This part ties a moving carriage to its drive belt. The belt is a 3M toothed type, 15 mm wide, standing on edge, and the motor pulls the carriage through it with up to 125 N either way.

Take the belt's mid-width as height zero. The carriage's flat underside is 14 above it. Two M4 screws come down through the carriage, 9 apart along the belt, and 5 from the belt's land on the toothed side. The belt's other run lies 18 away on that same side. From the smooth side, a flat plate presses the belt on to this part with four M3 screws on a 21 × 21 square, centred on the belt. A fitter must be able to free the belt without taking the carriage off. Three per robot, 900 a year.

The teeth carry the pull, so the grip doesn't depend on how tight the screws are. The face has nine grooves at the belt's 3 mm pitch, each 2 wide and 1.2 deep. At 125 N each tooth carries 14 N. The grooves are 17 long, so a 15 mm belt lies in them with room at both edges.

The block is 28 × 28 × 10, milled from 6061. Its top reaches the carriage's underside and is pulled against it by two M4 screws in threads 8 deep. The 10 mm thickness leaves 3 mm of metal on each side of them, or 1.8 mm behind the grooves, and stays well clear of the belt's other run.

The plate's four M3 threads go right through. They pass 1.5 mm outside the belt's edges, so the belt needs no holes, and it comes free when the plate is loosened.

The model, in FreeCAD:

```python
"""Belt block."""

import FreeCAD as App
import Part
from FreeCAD import Vector

PITCH = {3: 0.5, 4: 0.7, 5: 0.8, 6: 1, 8: 1.25}


def grid(us, vs):
    return [(u, v) for u in us for v in vs]


def pair(half, middle=0):
    return (middle - half, middle + half)


def row(count, pitch, middle=0):
    return [middle + (k - (count - 1) / 2) * pitch for k in range(count)]


CARRIER = 36
BELT_W = 15
BELT_Z = 22
CLAMP_L = 28
CLAMP_T = 10
CLAMP_SCREWS = grid(pair(10.5), pair(10.5))
CLAMP_HOLES = grid(pair(4.5), [-CLAMP_T / 2])
FACING = {"+Z": App.Rotation(), "+Y": App.Rotation(Vector(1, 0, 0), -90)}


def on(face, level, points):
    """Places on the face that looks that way, at that level; points give the other two coordinates in order."""
    k = "XYZ".index(face[1])
    return [App.Placement(Vector(*p[:k], level, *p[k:]), FACING[face]) for p in points]


def slot(places, length, width, depth):
    """Slots that run along the y of their places."""
    r = width / 2
    h = length / 2 - r
    outline = Part.Wire([
        Part.LineSegment(Vector(r, -h, 0), Vector(r, h, 0)).toShape(),
        Part.Arc(Vector(r, h, 0), Vector(0, h + r, 0), Vector(-r, h, 0)).toShape(),
        Part.LineSegment(Vector(-r, h, 0), Vector(-r, -h, 0)).toShape(),
        Part.Arc(Vector(-r, -h, 0), Vector(0, -h - r, 0), Vector(r, -h, 0)).toShape(),
    ])
    tool = Part.Face(outline).extrude(Vector(0, 0, -depth))
    return [tool.transformed(place.toMatrix()) for place in places]


def drill(places, d, depth):
    tool = Part.makeCylinder(d / 2, depth, Vector(0, 0, -depth))
    return [tool.transformed(place.toMatrix()) for place in places]


def tap(places, size, depth):
    """A blind thread, drilled two and a half pitches deeper."""
    return drill(places, size, depth) + drill(places, round(size - PITCH[size], 1), depth + 2.5 * PITCH[size])


def tap_through(places, size, thickness):
    return drill(places, size, thickness)


pitch = 3
tooth = 2

top = CARRIER - BELT_Z
jaw = Part.makeBox(CLAMP_L, CLAMP_T, 2 * top, Vector(-CLAMP_L / 2, -CLAMP_T, -top))
jaw = jaw.cut(slot(on("+Y", 0, grid(row((CLAMP_L - 1) // pitch, pitch), [0])), BELT_W + tooth, tooth, 0.4 * pitch))  # the belt's teeth lie in these
jaw = jaw.cut(tap_through(on("+Y", 0, CLAMP_SCREWS), 3, CLAMP_T))
jaw = jaw.cut(tap(on("+Z", top, CLAMP_HOLES), 4, 8))

result = jaw.removeSplitter()
Part.show(result)
```
